Design the pin on which a removable panel of an outdoor generator locates when it is put on by hand.

- It stands square on a steel plate 3.04 mm thick, in a 6 mm hole. The hole's far side has a 90 degree countersink, 9 mm across.
- That far side lies flat on a sheet, so the pin may not stand out there.
- The panel's socket is made for an 8 mm pin that reaches 32 mm beyond the plate.
- A panel hung carelessly puts 100 N across the tip.
- The pin must not turn loose or fall out when panels are taken off for service.
- Rain can reach it. Two go into each generator, 40,000 a year.

A stepped round pin with a permanent joint at one end suits cold heading: no metal is cut away, and C10C is soft enough to upset again in the plate. It is zinc plated against rain.

The 8 mm part is 32 mm long and ends in a shoulder on the plate. Below it a 6 mm shank fills the hole, and the tail is upset into the countersink until it is flush. Shoulder and tail then grip the plate between them, so the pin needs no nut where there is no room for one.

The shank is the weakest section. If it took all the bending, 100 N at 32 mm would give 3200 / (π x 6³ / 32) = 151 MPa. Headed C10C yields at roughly 300.

The tip is rounded by 1 mm, so that the socket finds its way on.

CAD program (OpenSCAD, mm):

```openscad
// Panel pin. As set: its tail is upset flush into the plate's countersink.

$fn = 96;

GAUGE_11 = 3.04;
PIN_D = 8;
PIN_L = 32;
RIVET_SHANK = 6;
PIN_SINK = 9;

tip = GAUGE_11 + PIN_L;
shank = RIVET_SHANK / 2;
shoulder_r = 0.2;
tip_r = 1;

// Points of a quarter circle about c, counterclockwise from the angle start.
function quarter(c, r, start) =
    let (steps = $fn / 4)
    [for (i = [0 : steps]) c + r * [cos(start + 90 * i / steps), sin(start + 90 * i / steps)]];

module pin() {
    rotate_extrude()
        polygon(concat(
            [[0, 0], [PIN_SINK / 2, 0], [shank, PIN_SINK / 2 - shank], [shank, GAUGE_11]],
            quarter([PIN_D / 2 - shoulder_r, GAUGE_11 + shoulder_r], shoulder_r, -90),
            quarter([PIN_D / 2 - tip_r, tip - tip_r], tip_r, 0),
            [[0, tip]]
        ));
}

pin();
```
